In each wing of a survey drone a 20 mm carbon sleeve lies in a foam core, in a slot 20.2 mm wide that is open toward the upper skin. A filler must tie sleeve and skin together along the slot's 148.6 mm. The inner face of the skin, which is 0.5 mm ABS, lies about 14.0 mm above the sleeve's axis at the inner end and 12.6 mm at the outer end, measured 4 mm ahead of the axis; it rises slightly toward the rear. Flight load and sun strain the skin by 0.5%, and it must not buckle. One design should serve both wings, 240 pieces a year.

Left open, the slot would let 20.2 mm of skin stand free. It would buckle at 3.75 (0.5/20.2)² = 0.23%, less than half the strain that it sees. A strip 8 mm wide in the middle leaves only about 6 mm free at each side, so there is no need to fill the slot and carry the extra nylon.

The underside is hollowed to 20.2 mm, which seats the strip on the sleeve with a 0.1 mm glue line. Over the crown it is about 3.8 mm high at the inner end and 2.4 at the outer.

The top is flat across and set to the skin's lower, forward edge, so it can't push the skin up; glue fills the rest. That also makes the strip symmetrical, and turned end for end it fits the other wing. It is sintered in PA12, and stays unpainted since all its faces are inside.

The part in CadQuery (millimetres):

```python
"""Spar cap. x along the sleeve from the inner core's inner end, z up from the sleeve's axis."""

import math
import cadquery as cq

BOND = 0.1
ROOT_X = 84
ROOT_CHORD, LEAD_SWEEP, TRAIL_SWEEP = 238, 2, 3.3
WING_FOIL = ((0, 2.1, 4.4, 6.4, 8.1, 9.2, 9.5, 9, 7.3, 4.2, 0), (0, 1.4, 2.2, 2.6, 2.7, 2.6, 2.3, 1.85, 1.3, 0.7, 0), 0.9)
SKIN = 0.5
CORE = SKIN + BOND  # cores and ribs lie this far under the outer surface
SPAR_Y = 74
SPAR_Z = 7.8
SLEEVE_D = 20
INNER_CORE = (133.2, 281.8)
SPAR_CAP = 8


def tan(degrees):
    return math.tan(math.radians(degrees))


def faired(rows, at):
    """The row at `at` on natural cubic splines through the rows."""
    t = [r[0] for r in rows]
    h = [b - a for a, b in zip(t, t[1:])]
    k, out = min(max(sum(a <= at for a in t) - 1, 0), len(h) - 1), [at]
    for v in list(zip(*rows))[1:]:
        c, d, bend = [0], [0], [0] * len(t)
        for i in range(1, len(h)):
            pivot = 2 * (h[i - 1] + h[i]) - h[i - 1] * c[-1]
            c.append(h[i] / pivot)
            d.append((6 * ((v[i + 1] - v[i]) / h[i] - (v[i] - v[i - 1]) / h[i - 1]) - h[i - 1] * d[-1]) / pivot)
        for i in range(len(h) - 1, 0, -1):
            bend[i] = d[i] - c[i] * bend[i + 1]
        b = (at - t[k]) / h[k]
        out.append((1 - b) * v[k] + b * v[k + 1] + (((1 - b) ** 3 - 1 + b) * bend[k] + (b ** 3 - b) * bend[k + 1]) * h[k] ** 2 / 6)
    return out


def foil_point(foil, u, chord):
    """A point (along, up) of an aerofoil; u runs from -1 under the trailing edge round the nose to 1 above it."""
    upper, lower, tail = foil
    rows = [(k / 10, upper[k] if k > 0 else -lower[-k]) for k in range(-10, 11)]
    return chord * u * u, faired(rows, u)[1] * chord / 100 + tail * u * abs(u)


def lead(x):
    return (x - ROOT_X) * tan(LEAD_SWEEP)


def trail(x):
    return ROOT_CHORD - (x - ROOT_X) * tan(TRAIL_SWEEP)


def wing_z(x, y, side=1):
    """Height of the wing's upper (1) or lower (-1) surface over the chord plane."""
    chord = trail(x) - lead(x)
    return foil_point(WING_FOIL, side * math.sqrt((y - lead(x)) / chord), chord)[1]


x0, x1 = INNER_CORE
near, far = (wing_z(x, SPAR_Y - SPAR_CAP / 2) - CORE - SPAR_Z for x in (x0, x1))
sleeve = cq.Workplane("YZ", origin=(-1, 0, 0)).circle(SLEEVE_D / 2 + BOND).extrude(x1 - x0 + 2)

result = (
    cq.Workplane("XZ")
    .polyline([(0, 0), (x1 - x0, 0), (x1 - x0, far), (0, near)])
    .close()
    .extrude(SPAR_CAP / 2, both=True)
    .cut(sleeve)
)
```
